A tracked robot's drive shaft leaves the hull through a sealed bearing housing and has to turn a bolted-on track sprocket. Design the hub between them. Distances run outward from the hull's face.
- Shaft: 45 mm, ending at 119, with a 14 × 9 × 50 key centred at 88 that stands 3.5 proud.
- The outer bearing's inner ring, 57 across, ends at 56; the hub locates against it.
- A shaft seal for 62 mm runs on the hub from 59.5 to 69.5. The fixed housing ends at 70.
- Sprocket: 20 thick, from 100 to 120, bore 70, six M10 screws on a 96 circle from outside.
- An end plate with a 56 mm face and an M12 bolt into the shaft clamps the hub. A gasket round that face, 67 across, and a seal under the bolt's head keep water out of bore and keyway.
- Track lugs pass at 90 radius.
- Torque 251 N m, 450 at peak; mud and water.
- 120 a year.

One piece has to carry the seal, the sprocket and the key, so it is turned from C45 bar, then broached and tapped. In mud the lip would soon wear a groove into soft C45, so the seal land is then induction hardened to at least 55 HRC and plunge-ground to Ra 0.2 to 0.8, which leaves no spiral marks to pump water past the lip.

The nose is 56 across, so it touches only the bearing's inner ring. Two short cones lead up to the 62 mm seal land, for the lip to slide on. A single one, 3 mm long, would rise at 45 degrees to a sharp edge, where 30 is the usual limit, and could cut the lip. So the first is steep and ends at 59.6 across. The relaxed lip, 1 to 2 mm smaller than its shaft, meets only the second, which rises at 30 degrees. The edge at its top has a radius of 1 mm, and cone and radius are polished after grinding. The land starts at 59.3, still ahead of the seal. The flange starts at 84, 14 clear of the fixed housing. It is 16 thick, which gives the M10 screws up to 1.6 diameters of thread, and 118 across, which leaves 6 mm outside the holes.

A 69.8 spigot centres the sprocket. It runs to 120, 1 mm past the shaft's end, so the end plate clamps the hub and not the shaft.

At peak the key carries 450 / 0.0225 = 20 kN on 36 × 3.5 mm, about 160 MPa, which C45 takes. The keyway leaves 0.3 over the key, so the bore alone centres the hub.

The part in CadQuery (millimetres):

```python
"""Sprocket hub."""

import cadquery as cq

HULL_HALF = 265
TRACK_X = 375
SPROCKET_T = 20
OUT_D = 45
OUT_BEARINGS = (-8, 37)
SPROCKET_PCD = 96
SPROCKET_SEAT = 70

start, seat = OUT_BEARINGS[1] + 19, TRACK_X - HULL_HALF - SPROCKET_T / 2
end = seat + SPROCKET_T
bore_r = OUT_D / 2
seat_r = (SPROCKET_SEAT - 0.2) / 2

profile = [
    (bore_r, start + 0.5), (bore_r + 0.5, start),
    (28, start), (29.8, start + 0.9), (31, start + 3), (31, seat - 16),
    (58, seat - 16), (59, seat - 15),
    (59, seat - 1), (58, seat),
    (seat_r, seat), (seat_r, end - 1), (seat_r - 1, end),
    (bore_r + 0.5, end), (bore_r, end - 0.5),
]

part = (
    cq.Workplane("XZ")
    .polyline(profile)
    .close()
    .revolve(360, (0, 0, 0), (0, 1, 0))
    .edges(cq.selectors.NearestToPointSelector((0, 0, start + 3)))
    .fillet(1)  # polished, as is the cone below it: the seal's lip slides over both
)

# Keyway in the +X side of the bore
keyway = (
    cq.Workplane("XY", origin=(0, 0, start))
    .box(bore_r + 3.8, 14, end - start, centered=(False, True, False))
)

holes = (
    cq.Workplane("XY", origin=(0, 0, seat))
    .polarArray(SPROCKET_PCD / 2, 0, 360, 6)
    .circle(10 / 2)
    .extrude(-16)
)

result = part.cut(keyway).cut(holes)
```
